- Upright wall in a 600 kg lifting robot's frame; it carries the lift's shafts and gears.
- Datum: x from midway between the shafts, z from the floor. Steel base plate up to z 21; lift plate down to z 142.
- Shafts at x ±135, z 72, in bearings 52 × 15 that must not shift axially; up to 10 kN each.
- Idler axles, 20 mm, at x ±45, z 72. Both shaft gears have 6 mm setting holes, 34 toward −x.
- Gearbox outside at x 205, z 72: pilot 60, four M6 on 70. The inner face there must stay flush.
- Pinion support inside: M8 at x 244, z 42 and 102; 8 mm dowels at (244, 72) and (205, 111).
- A 12 mm cross wall passes over at x −86 to −74, from z 111 up.
- Lift lugs come down with 6 mm pegs 18 either side of each shaft, at z 124, and need holding upright.
- A 16 mm cable loom crosses the upper edge at x 69, clear of the lift plate; its tie takes an M4 screw at x 52. A guard's pillar screws in from above at x 296, with an M6 stud 6 long.
- 200 a year; dry, dusty hall.

The centre distances decide how the gears mesh, so everything that carries a shaft belongs in one plate. I cut it from 15 mm S235 by laser and weld it in. The seats are bored afterwards, because welding would pull them.

Each bearing seat is 51.98 mm, a press fit, and 12 deep from outside. That leaves a 3 mm shoulder with a 45 mm hole, which stops the outer ring inward; the press fit holds it outward. At 10 kN the seat sees 10,000/(52 × 12) = 16 MPa.

The gearbox pilot is sunk 4 mm, and its screws are countersunk from the inner face. Two 6 mm holes, 34 from the shafts, take setting pins that hold both shaft gears in phase during assembly.

On the upper edge a notch 12.4 wide locates the cross wall. Above each shaft stands a tab 28 wide, with tapered flanks. It fits between the pegs with 1 mm each side, so a loose lug can't fall over.

CAD program (build123d, mm):

```python
"""Right cheek."""

import math
from build123d import *

BELLY = 15
MODULE, RING_TEETH, PINION_TEETH, GEAR_TEETH = 2.5, 140, 20, 36
DOWEL_D = 6
TURN_ARM = MODULE * (RING_TEETH + PINION_TEETH) / 2
ARM_T = 40
BEAM_X = 330
BUSH_FLANGE = 1.5
BASE_T = 6
FLOOR = BELLY + BASE_T
CHEEK_Y, CHEEK_T, CHEEK_X0, CHEEK_TOP = 70, 15, -178, 120
CHEEK_CORNER = 18
DIP_X0, DIP_X1, DIP_Z, DIP_CORNER = 168, 248, 35, 20  # a dip in the left cheek alone, where the turntable's motor and its leads pass
LOOM_NOTCH_W, LOOM_NOTCH_Z = 70, 114  # the loom between the drives crosses the cheeks here, clear of the lift plate
BULKHEAD_X = -86
BULKHEAD_T = 12
BRIDGE_Z = 111
CROSS_TOP = 128
CROSS_X1 = BEAM_X - ARM_T / 2 - BUSH_FLANGE
PILLAR_STUD = 6
GUARD_Z = 178
TAIL_PILLAR_X = 296
SHAFT_Z = 72
GEAR_PITCH = MODULE * GEAR_TEETH
SHAFT_X, IDLER_X = 1.5 * GEAR_PITCH, 0.5 * GEAR_PITCH
LIFT_MOTOR_X = SHAFT_X + MODULE * (GEAR_TEETH + PINION_TEETH) / 2
BEARING_OD = 52
SHOULDER_D = 45
BEARING_SEATS = {-1: (BEARING_OD, 13), 1: (BEARING_OD - 0.02, 12)}  # diameter and depth; the left ring slides in H7 with 1 of float, the right one is pressed into N7
TIMING_D, TIMING_ARM = 6, 34  # two setting pins through cheek and gears hold the shafts in phase while the idlers go in
STUB_D = 20
STEADY_ARM = 39
STEADY_BOLTS = 60
STEADY_DOWEL = 8
LIFT_Z = 142
PEG_X, TAB_PLAY, TAB_H, TAB_LEAD = 18, 1, 11, 3  # two pegs in each lug straddle a tab on the cheek, and keep link and lug upright until the plate is on
SENSOR_ARM, SENSOR_PAST, SENSOR_D = 34, 22, 8  # each end sensor lies so many degrees past dead centre, where the crank's eye covers it and the lug does not
GEARBOX_PILOT = 60
GEARBOX_PCD = 70
GEARBOX_SEAT = 4
LOOM_D, LEADS_D, FLEX_D = 16, 12, 5  # the bundles that the ties are drawn round
SIDE_LOOM_Y, SIDE_TIE_X, CORNER_LOOM_R, CORNER_TIE_ANGLES, CROSS_LOOM_X = 294, 55, 300, (55, 132), 69
FLOOR_TIE_SPOTS, TRAY_TIE_SPOT = [(-66, -34), (85, -8), (190, 0)], (369, -175)
LOOPS = {"turn": (152, -38, 180, 30), "camera": (18, -54, 180, 25), "home": (-190, -30, 270, 15)}  # leads to the lift frame are tied above and below: x, y, the way the loop bulges, and its straight run
TIE_HEAD = (4.6, 8.8, 6.4)
TIE_HOLE = 4.4
HEADS = {
    "ISO4762": {3: (5.5, 3, 2.5), 4: (7, 4, 3), 5: (8.5, 5, 4), 6: (10, 6, 5), 8: (13, 8, 6), 10: (16, 10, 8)},
    "ISO7380": {3: (5.7, 1.65, 2), 4: (7.6, 2.2, 2.5), 5: (9.5, 2.75, 3), 6: (10.5, 3.3, 4), 8: (14, 4.4, 5)},
    "ISO10642": {4: (8.96, 2.48, 2.5), 5: (11.2, 3.1, 3), 6: (13.44, 3.72, 4), 8: (17.92, 4.96, 5)},
}
PITCH = {3: 0.5, 4: 0.7, 5: 0.8, 6: 1, 8: 1.25, 10: 1.5}
CLEAR = {3: 3.4, 4: 4.5, 5: 5.5, 6: 6.6, 8: 9, 10: 11}
TAP_DRILL = {3: 2.5, 4: 3.3, 5: 4.2, 6: 5, 8: 6.8, 10: 8.5}
LEAD = 0.5  # lead-in chamfer
DOWN = (Align.CENTER, Align.CENTER, Align.MAX)
X, Y, Z = Vector(1, 0, 0), Vector(0, 1, 0), Vector(0, 0, 1)
SIDES = (-1, 1)  # left, right
CORNERS = [(e, s) for e in (-1, 1) for s in SIDES]  # front left, front right, rear left, rear right


def polar(r, degrees):
    return r * math.cos(math.radians(degrees)), r * math.sin(math.radians(degrees))


def radial(degrees):
    return Vector(*polar(1, degrees), 0)


def ring(r, count, start=0, about=(0, 0)):
    return [(about[0] + x, about[1] + y) for x, y in (polar(r, start + 360 * k / count) for k in range(count))]


def face_at(x, y, z, out, along=None):
    """A place whose z points along out."""
    return Plane((x, y, z), along or (Z if abs(out.X) > 0.9 else X), out).location


def bore(d, depth, lead=0):
    """A hole down from each current location."""
    Cylinder(d / 2, depth, align=DOWN, mode=Mode.SUBTRACT)
    if lead:
        Cone(d / 2, d / 2 + lead, lead, align=DOWN, mode=Mode.SUBTRACT)


def tapped(d, depth):
    """A blind thread, drilled three pitches deeper."""
    bore(d, depth)
    bore(TAP_DRILL[d], depth + 3 * PITCH[d])


def countersunk(d, depth):
    bore(CLEAR[d], depth, (HEADS["ISO10642"][d][0] - CLEAR[d]) / 2)


def rounded(corners):
    """An outline through (u, v, corner radius)."""
    with BuildSketch() as outline:
        Polygon(*[c[:2] for c in corners], align=None)
        for u, v, radius in corners:
            if radius:
                fillet(outline.vertices().sort_by_distance((u, v, 0))[0], radius)
    return outline.sketch


TIES = {  # the bundle, and where each tie stands under it with its screw toward x
    "guard": (LOOM_D, [
        *(face_at(e * SIDE_TIE_X, s * SIDE_LOOM_Y, GUARD_Z, -Z, -Y * s) for e, s in CORNERS),
        *(face_at(*polar(CORNER_LOOM_R, s * a), GUARD_Z, -Z, -radial(s * a)) for a in CORNER_TIE_ANGLES for s in SIDES),
    ]),
    "cheeks": (LOOM_D, [face_at(CROSS_LOOM_X, s * (CHEEK_Y + CHEEK_T / 2), LOOM_NOTCH_Z, Z, -X) for s in SIDES]),
    "tray": (LOOM_D, [face_at(*TRAY_TIE_SPOT, CROSS_TOP, -Z, X)]),
    "floor": (LEADS_D, [face_at(x, y, FLOOR, Z, Y) for x, y in FLOOR_TIE_SPOTS]),
    "dip": (LEADS_D, [face_at(TURN_ARM, -CHEEK_Y - CHEEK_T / 2, DIP_Z, Z, X)]),
    **{
        f"{name} {where}": (LEADS_D if name == "turn" else FLEX_D, [face_at(x, y, z, out, radial(way + 90))])
        for name, (x, y, way, straight) in LOOPS.items() for where, z, out in (("below", FLOOR, Z), ("above", LIFT_Z, -Z))
    },
}


def tie_eye(bundle):
    return bundle / 2 + TIE_HEAD[0] + TIE_HOLE


def tie_eyes(*names):
    return [place * Pos(tie_eye(TIES[name][0]), 0, 0) for name in names for place in TIES[name][1]]


SHAFT_SPOTS = [(e * SHAFT_X, SHAFT_Z) for e in (-1, 1)]
IDLER_SPOTS = [(e * IDLER_X, SHAFT_Z) for e in (-1, 1)]
SENSOR_SPOTS = [(-SHAFT_X + x, SHAFT_Z + z) for x, z in (polar(SENSOR_ARM, e * (90 + SENSOR_PAST)) for e in (-1, 1))]
TIMING_SPOTS = [(x - TIMING_ARM, z) for x, z in SHAFT_SPOTS]
GEARBOX_SPOTS = ring(GEARBOX_PCD / 2, 4, 45, (LIFT_MOTOR_X, SHAFT_Z))
STEADY_BOLT_SPOTS = [(LIFT_MOTOR_X + STEADY_ARM, SHAFT_Z + s * STEADY_BOLTS / 2) for s in SIDES]
STEADY_DOWEL_SPOTS = [(LIFT_MOTOR_X + STEADY_ARM, SHAFT_Z), (LIFT_MOTOR_X, SHAFT_Z + STEADY_ARM)]
STEADY_DOWEL_SEAT, PEG_Z = STEADY_DOWEL - 0.02, CHEEK_TOP + TAB_PLAY + DOWEL_D / 2


def lug_tab(x):
    """As x and z. It stands clear of a bolted lug's pegs."""
    half = PEG_X - DOWEL_D / 2 - TAB_PLAY
    flank = [(half, CHEEK_TOP), (half, PEG_Z + 1), (half - TAB_LEAD, CHEEK_TOP + TAB_H)]
    return rounded([(x + u, z, 0) for u, z in flank] + [(x - u, z, 0) for u, z in flank[::-1]])


def cheek_blank(side):
    """As x and z."""
    dip = [(DIP_X1, CHEEK_TOP, 4), (DIP_X1, DIP_Z, DIP_CORNER), (DIP_X0, DIP_Z, DIP_CORNER), (DIP_X0, CHEEK_TOP, 4)] if side < 0 else []
    with BuildSketch() as blank:
        add(rounded([(CHEEK_X0, FLOOR, 0), (CROSS_X1, FLOOR, 0), (CROSS_X1, CHEEK_TOP, 0), *dip, (CHEEK_X0, CHEEK_TOP, CHEEK_CORNER)]))
        add([lug_tab(x) for x, z in SHAFT_SPOTS])
        with Locations((BULKHEAD_X + BULKHEAD_T / 2, BRIDGE_Z)):  # the notch locates the bulkhead
            Rectangle(BULKHEAD_T + 0.4, CHEEK_TOP, align=(Align.CENTER, Align.MIN), mode=Mode.SUBTRACT)
        with Locations((CROSS_LOOM_X, LOOM_NOTCH_Z)):
            RectangleRounded(LOOM_NOTCH_W, CHEEK_TOP, 5, align=(Align.CENTER, Align.MIN), mode=Mode.SUBTRACT)
        if side < 0:
            with Locations((18, SHAFT_Z + 2)):
                RectangleRounded(136, 54, 20, mode=Mode.SUBTRACT)
        else:
            with Locations((0, SHAFT_Z), (2 * IDLER_X - 8, SHAFT_Z)):
                SlotOverall(54, 24, rotation=90, mode=Mode.SUBTRACT)
    return blank.sketch


def cheek_ties(side):
    """The screws in a cheek's upper edge, as x and z."""
    return [(eye.position.X, eye.position.Z) for eye in tie_eyes("cheeks", "dip") if side * eye.position.Y > 0]


side = 1

outer = lambda spots: Locations(*[face_at(x, side * CHEEK_T, z, Y * side) for x, z in spots])
with BuildPart() as plate:
    extrude(Plane.XZ * cheek_blank(side), amount=CHEEK_T, dir=Y * side)
    with outer(SHAFT_SPOTS):
        bore(*BEARING_SEATS[side], LEAD)
        bore(SHOULDER_D, CHEEK_T)
    with Locations(*[(x, side * CHEEK_T / 2, z) for x, z in cheek_ties(side)]):
        tapped(4, 7)
    with Locations((TAIL_PILLAR_X, side * CHEEK_T / 2, CHEEK_TOP)):
        tapped(6, PILLAR_STUD + 2)
    if side < 0:
        with outer(SENSOR_SPOTS):
            bore(SENSOR_D, CHEEK_T)
    else:
        with outer(IDLER_SPOTS):
            bore(STUB_D, CHEEK_T)
        with outer(TIMING_SPOTS):
            bore(TIMING_D, CHEEK_T)
        with outer([(LIFT_MOTOR_X, SHAFT_Z)]):
            bore(GEARBOX_PILOT, GEARBOX_SEAT, LEAD)
            bore(SHOULDER_D, CHEEK_T)
        with Locations(*[face_at(x, 0, z, -Y) for x, z in GEARBOX_SPOTS]):
            countersunk(6, CHEEK_T)
        with outer(STEADY_BOLT_SPOTS):
            bore(8, CHEEK_T)
        with outer(STEADY_DOWEL_SPOTS):
            bore(STEADY_DOWEL_SEAT, CHEEK_T)

result = plate.part
```
